A gear motor turns a shoe holder at 5 rpm through one pair of spur gears, and this is the driving gear, running dry at 10 rpm beside a warm air duct; 40,000 are needed a year. It meets an acetal wheel of 40 teeth, module 1.5 and 20°, at a centre distance of 45 mm, whose teeth lie 3.5 to 11.5 mm above the mounting deck, and it sits on a 6 mm shaft, 5.5 mm across its single flat, that ends at 11.5 mm. A steel plate 2 mm thick lies on the deck with a 13 mm notch round the shaft, and the holder takes 1.5 N m in work and 3 N m at most.

The centre distance and the wheel leave 20 teeth, so the shaft carries half the holder's torque: 0.75 N m, and 1.5 at most. On the 15 mm pitch radius that is 50 N at the teeth, or 100 N. Over 8 mm of face the root stress is about 50/(8 × 1.5 × 0.32) = 13 MPa, twice that at the peak, which moulded PA6 bears at this slow speed. PA6 on acetal also runs better dry than either on itself.

The teeth are thinned by 0.11 mm for backlash. Rim and web are 2.5 mm thick, so that the gear shrinks evenly.

An 11 mm hub reaches 2.5 mm below the teeth, through the plate's notch with 1 mm to spare. Its 7 mm bore clears the shaft, and its shoulder backs the steel insert that has the D-bore. Level with the teeth the hub is 14 mm across, and the gate is on its upper end, away from the teeth, as the PA6 is only 1 mm thick where the lower hub begins.

A D-bore moulded in the PA6 would be too weak. The torque bears on one half of the flat, 1.66 mm wide, and friction aside the pressure on a tight bore, 6.5 mm long after its lead-in, would rise toward the flat's edge to 3 × 750/(6.5 × 1.66²) = 126 MPa in work and 252 MPa at the peak, while moist PA6 yields at about 50 MPa, so the gear would work loose on its shaft. The D-bore is therefore in a knurled steel insert, 9 mm across and 8 mm long, moulded in level with the teeth, with about 2.4 mm of the hub's PA6 round it. The steel sees 102 MPa, or 205 MPa, which it bears, and the knurl loads the PA6 in shear with 2 × 1500/(π × 9² × 8) = 1.5 MPa at the peak. Steel would yield at a fit 0.06 mm tight, so the insert's bore slides on the shaft with 0.01 to 0.03 mm of play, and retaining compound holds it there. Until the compound has set, a fork under the teeth keeps the gear level with the shaft's end.

The model, in CadQuery:

```python
"""Holder pinion, a PA6 gear drawn in one with the steel insert it is moulded round; z = 0 is the hub's lower end, 1 mm above the deck."""

import math
import cadquery as cq

WALL = 2.5
DRAFT = 1.0
INSIDE_R = WALL / 2
HOLDER_MODULE = 1.5
PINION_TEETH = 20
GEAR_FACE = 8
THINNING = 0.075
SHAFT_D = 6
SHAFT_FLAT = 5.5
SHAFT_PLAY = 0.02  # 0.01 to 0.03, filled with retaining compound
INSERT_HUB_D = 14  # round the knurled insert, which is 9 across and as long as the teeth


def polar(r, degrees):
    return r * math.cos(math.radians(degrees)), r * math.sin(math.radians(degrees))


def gear(module, teeth, start, end, thinning=THINNING):
    """Involute teeth of 20 degrees, thinned for backlash; the first tooth points along +x."""
    pitch, pressure = module * teeth / 2, math.radians(20)
    base, root, tip = pitch * math.cos(pressure), pitch - 1.25 * module, pitch + module

    def half_tooth(r):
        roll = math.acos(min(base / r, 1))
        return math.degrees((math.pi / 2 - thinning) / teeth + math.tan(pressure) - pressure - math.tan(roll) + roll)

    step = 360 / teeth
    middle = (base + 2 * pitch + tip) / 4
    at_base, at_middle, at_tip = [half_tooth(r) for r in (base, middle, tip)]

    profile = cq.Workplane("XY", origin=(0, 0, start)).moveTo(*polar(root, -at_base))
    for k in range(teeth):
        a = k * step
        if k > 0:
            profile = profile.lineTo(*polar(root, a - at_base))
        profile = (
            profile.lineTo(*polar(base, a - at_base))
            .threePointArc(polar(middle, a - at_middle), polar(tip, a - at_tip))
            .lineTo(*polar(tip, a + at_tip))
            .threePointArc(polar(middle, a + at_middle), polar(base, a + at_base))
            .lineTo(*polar(root, a + at_base))
        )
    return profile.close().extrude(end - start)


def ring(*points):
    """Revolves a profile of (radius, height) points about the shaft."""
    return cq.Workplane("XZ").polyline(points).close().revolve(360, (0, 0, 0), (0, 1, 0))


def shaft_gear(module, teeth, hub, high):
    """A moulded gear for a 6 mm D-shaft: its hub starts at z = 0 and its teeth at z = hub."""
    rim = module * (teeth - 2.5) - 5
    slope = math.tan(math.radians(DRAFT))
    floor, top = hub + WALL, hub + GEAR_FACE

    # the recess between the rim and the insert's hub
    recess = ring(
        (INSERT_HUB_D / 2 - WALL * slope, floor),
        (rim / 2 - (top - floor) * slope, floor),
        (rim / 2, top),
        (INSERT_HUB_D / 2 - GEAR_FACE * slope, top),
    )
    recess = recess.faces("<Z").edges().fillet(INSIDE_R)

    clearance = (SHAFT_D + 1) / 2  # clears the shaft
    lower_hub = ring(
        (clearance, 0),
        (11 / 2 - hub * slope, 0),
        (11 / 2, hub),
        (clearance - hub * slope, hub),
    )

    # the insert's bore, which slides on the shaft
    r = (SHAFT_D + SHAFT_PLAY) / 2
    flat = SHAFT_FLAT + SHAFT_PLAY - r
    half = math.sqrt(r**2 - flat**2)
    bore = (
        cq.Workplane("XY", origin=(0, 0, hub))
        .moveTo(flat, -half)
        .lineTo(flat, half)
        .threePointArc((-r, 0), (flat, -half))
        .close()
        .extrude(high - hub)
    )

    return gear(module, teeth, hub, top).cut(recess).cut(bore).union(lower_hub)


result = shaft_gear(HOLDER_MODULE, PINION_TEETH, 2.5, 10.5)
```
